Design the upper and rear half of a kettle's grip, where the palm and thumb rest.

It sits on a steel strap, 11 x 1.5 mm. Measure along the strap's middle from the grip's front end: straight for 57 mm, a downward bend of 38 mm radius through 85 degrees to 113.5 mm, then straight. The grip ends at 124 mm. The lower half meets yours at the strap's middle, and the two must clamp the strap.

Two M3 screws come up from below at 11 and 47 mm; they reach 3.75 mm past the strap's middle and need threads in your part. A third, M3 x 8 with a 5.6 mm head, enters from behind at 118.5 mm and threads into the lower half, whose thread starts at the strap's face and is 3.5 mm deep.

The thumb steadies the kettle from the front while pouring. Steam rises past it, and it must stay holdable. Quantity: 200,000 a year.

Heat decides the material: phenolic insulates and does not soften in steam. It is compression moulded over two brass M3 inserts, since threads in phenolic itself would chip. The inserts are 4 mm long and bear on the strap, with over 3 mm of cover above them.

The shell is 16 to 19 mm wide and stands 6 to 8 mm above the strap's middle, lowest and narrowest at the front end. A rounded crest near the front rises to about 9.5 mm as a stop for the thumb.

A groove 11.3 mm wide takes the upper half of the strap. The edges stop just short of the strap's middle, for a 0.1 mm seam between the halves, so the screws clamp the strap and not the seam.

At the tail the screw's head sits in a 6 mm bore, 4.25 mm from the strap's middle. The bore opens at 5.5 degrees, because its side core leaves parallel to the top run, 5 degrees off the screw.

CAD program (FreeCAD, mm):

```python
"""Grip top."""

from math import cos, radians, sin, tan

import FreeCAD as App
import Part
from FreeCAD import Vector

PIVOT_Z = 114.5
EAR_X = 62.5
EAR_T = 1.5
DISC_GAP = 0.75
STRAP_T = 1.5
STRAP_WIDTH = 11
STRAP_END = 6
STRAP_X = EAR_X - EAR_T - DISC_GAP - STRAP_T / 2
STRAP_TOP, STRAP_SLOPE, REAR_BEND = 197.5, 5, 38
GRIP_NOSE = 27.5  # from the bail's front corner
GRIP = [(0, 8.2, 6.2, 6.6), (19, 9.3, 7.2, 8.2), (34, 9.7, 7.9, 8.4), (49, 9.3, 8.1, 7.3), (64, 8.6, 7.6, 6.1),
        (79, 8.5, 7.2, 5.6), (94, 8.5, 7.6, 5.6), (109, 8.5, 8, 6), (124, 8.5, 8, 6.2)]
THUMB_AT, THUMB_HEIGHT, THUMB_LEAN, THUMB_ROUND = 17.5, 11, 28, 5  # the crest of the thumb rise, on a slanted plane
ARCH = [(-1, 0), (-0.96, 0.8), (-0.7, 1.3), (0.7, 1.3), (0.96, 0.8), (1, 0)]  # the section of a shell, one unit high
GRIP_SECTIONS, NOSE_DRAFT, GRIP_EDGE = 24, 3, 1.5
GRIP_SEAM = 0.1  # a hairline, so that the shells clamp the strap
GROOVE_WIDTH = STRAP_WIDTH + 0.3
GRIP_SCREWS, TAIL_SCREW = (11, 47), 118.5  # through the strap: two from below, and one from behind at the tail
GRIP_HOLE, GRIP_BORE, GRIP_SEAT = 3.4, 6, 4.25  # for M3 pan heads
TAIL_DRAFT = STRAP_SLOPE + 0.5
GRIP_INSERT_D = 4.5
GRIP_INSERT_LENGTH = 4

# x runs along the strap's top, from the grip's nose
SLOPE = radians(STRAP_SLOPE)
REAR_CORNER = 2 * STRAP_X / cos(SLOPE) - GRIP_NOSE
REAR_LEG = STRAP_TOP - 2 * STRAP_X * tan(SLOPE) - (PIVOT_Z - STRAP_END)
BEND_REACH = REAR_BEND * tan(radians(90 - STRAP_SLOPE) / 2)  # from the rear corner to the ends of its bend


def strap_line(start, margin=0):
    """The strap's middle line, from a point on its top to the end of its rear leg, moved outward by a margin."""
    centre = Vector(REAR_CORNER - BEND_REACH, 0, -REAR_BEND)
    top, middle, rear = [
        centre + Vector(cos(angle), 0, sin(angle)) * (REAR_BEND + margin)
        for angle in (radians(90), (radians(90) + SLOPE) / 2, SLOPE)
    ]
    end = rear + Vector(sin(SLOPE), 0, -cos(SLOPE)) * (REAR_LEG - BEND_REACH)
    return [
        Part.LineSegment(Vector(start, 0, margin), top).toShape(),
        Part.Arc(top, middle, rear).toShape(),
        Part.LineSegment(rear, end).toShape(),
    ]


STRAP = strap_line(0)


def station(distance):
    """The plane across the strap at that distance from the grip's nose; its y points outward."""
    for edge in STRAP:
        if distance < edge.Length:
            break
        distance -= edge.Length
    at = edge.getParameterByLength(distance)
    normal = edge.tangentAt(at)
    across = Vector(0, 1, 0)
    return App.Placement(edge.valueAt(at), App.Rotation(across, normal.cross(across), normal, "ZXY"))


def arch(distance, half, high, lean=0):
    """A section of a grip shell, which runs a little past the seam."""
    plane = station(distance) * App.Placement(Vector(), App.Rotation(Vector(1, 0, 0), -lean))
    points = [plane.multVec(Vector(half * x, high * y - 0.5, 0)) for x, y in ARCH]
    curve = Part.BezierCurve()
    curve.setPoles(points)
    return Part.Wire([curve.toShape(), Part.LineSegment(points[-1], points[0]).toShape()])


def top_edge(body, section):
    """The edge of a body that runs over the top of a section."""
    top = section.Edges[0].CenterOfMass
    return min(body.Edges, key=lambda edge: edge.CenterOfMass.distanceToPoint(top))


def grip_form():
    """The outer half of the grip, solid."""
    rows = [(at, half, high) for at, half, high, _ in GRIP]
    flow = Part.BSplineCurve()
    flow.interpolate([Vector(*row) for row in rows[1:]])
    arches = [arch(p.x, p.y, p.z) for p in flow.toShape().discretize(Number=GRIP_SECTIONS + 1)]
    nose = arch(*rows[0], lean=-NOSE_DRAFT)
    crest = arch(THUMB_AT, rows[1][1], THUMB_HEIGHT, lean=THUMB_LEAN)

    form = Part.makeLoft([nose, crest, arches[0]], True, True)
    form = form.makeFillet(THUMB_ROUND, [top_edge(form, crest)])
    form = form.fuse(Part.makeLoft(arches, True, False, False, 8))
    return form.makeFillet(GRIP_EDGE, [top_edge(form, end) for end in (nose, arches[-1])])


def inside_bail(margin, width):
    """All that lies within the strap's middle line, grown by a margin."""
    edges = strap_line(-GRIP_NOSE, margin)
    edges.append(Part.LineSegment(edges[-1].valueAt(edges[-1].LastParameter),
                                  edges[0].valueAt(edges[0].FirstParameter)).toShape())
    face = Part.Face(Part.Wire(edges))
    face.translate(Vector(0, -width / 2, 0))
    return face.extrude(Vector(0, width, 0))


grip = (
    grip_form()
    .cut(inside_bail(GRIP_SEAM / 2, 80))
    .cut(inside_bail(STRAP_T / 2, GROOVE_WIDTH))
)

tail = station(TAIL_SCREW)
outward = tail.Rotation.multVec(Vector(0, 1, 0))
for d, z in ((GRIP_HOLE, STRAP_T / 2 - 0.1), (GRIP_BORE, GRIP_SEAT)):
    cone = Part.makeCone(d / 2, d / 2 + 5 * tan(radians(TAIL_DRAFT)), 5, tail.Base + outward * z, outward)
    grip = grip.cut(cone)

inserts = [
    Part.makeCylinder(GRIP_INSERT_D / 2, STRAP_T / 2 + GRIP_INSERT_LENGTH, Vector(x, 0, 0))
    for x in GRIP_SCREWS
]

result = grip.cut(inserts)
Part.show(result)
```
